Inside a six-rotor drone, this part carries one removable arm from the frame and lets the arm's wires through; 600 are needed a year. Measured along its axis from the middle of the inner bulkhead, the outer bulkhead is at 56.2 mm, the arm socket's shoulder at 194.6 mm and the rotor, which lifts up to 93 N square to the axis, at 690 mm. Both bulkheads have 36.2 mm bores for bonding and a 3 mm dowel bore whose top leans 5 degrees toward the rotor from square to the axis, from above in the inner one and from below in the outer; the socket's tail is 33.7 mm across, enters 32 mm and has a level 3.3 mm cross hole 20 mm from its shoulder.

The two fits leave room for a stock tube of 36 x 1 mm, with 0.1 to 0.15 mm of adhesive all round, so I saw it from 6061-T6 and do no turning. It is 203 mm long, which carries it 8 mm past the middle of the inner bulkhead.

The worst bending is at the outer bulkhead: 93 N × 633 mm = 59 N m, about 67 MPa in the net section. The dowel hole there lies on the tension side and roughly triples that locally, to some 200 MPa against a yield of about 276. It passes one wall only, and I would fatigue-test it.

The dowel holes are 3.1 mm and lean 5 degrees, in line with the bulkheads' bores. The 3.3 mm rivet hole goes through both walls at a right angle to them, near the neutral axis of the lift's bending.

CAD program (CadQuery, mm):

```python
"""Root tube. z = 0 is its inner end, 8.4 mm before the middle of the inner bulkhead; z runs toward the rotor, and -x is up."""

import cadquery as cq

HUB_Z = 540  # the six root axes meet here
DIHEDRAL = 5
FLOOR_Z, FRAME_H = 529, 46.5
RING_Z = FLOOR_Z + FRAME_H
BULKHEAD_AT = (112, 168)
ROOT_PIN_L, ROOT_PIN_HOLE = 10, 3.1  # a dowel through each bulkhead clocks and holds the root tube
ROOT_D, ROOT_WALL, ROOT_FROM, ROOT_RIVET_AT = 36, 1, 104, 287
BARREL_FROM = 307
RIVET_HOLE = 3.3
ROOT_PINS = [
    cq.Location((BULKHEAD_AT[0], 0, RING_Z), (1, 0, 0), 180),
    cq.Location((BULKHEAD_AT[1], 0, FLOOR_Z)),
]  # x runs level from the drone's centre, under the arm; each pin's own z points into the tube
ROOT = cq.Location((0, 0, HUB_Z), (0, 1, 0), -DIHEDRAL) * cq.Location((ROOT_FROM, 0, 0), (0, 1, 0), 90)
ROOT_PIN_HOLES = [ROOT.inverse * pin for pin in ROOT_PINS]

tube = (
    cq.Workplane("XY")
    .circle(ROOT_D / 2)
    .circle(ROOT_D / 2 - ROOT_WALL)
    .extrude(BARREL_FROM - ROOT_FROM)
)

pin_hole = cq.Workplane("XY").circle(ROOT_PIN_HOLE / 2).extrude(ROOT_PIN_L + 2).val()
for location in ROOT_PIN_HOLES:
    tube = tube.cut(cq.Workplane(obj=pin_hole.moved(location)))

rivet_hole = (
    cq.Workplane("XZ", origin=(0, 0, ROOT_RIVET_AT - ROOT_FROM))
    .circle(RIVET_HOLE / 2)
    .extrude(ROOT_D, both=True)
)

result = tube.cut(rivet_hole)
```
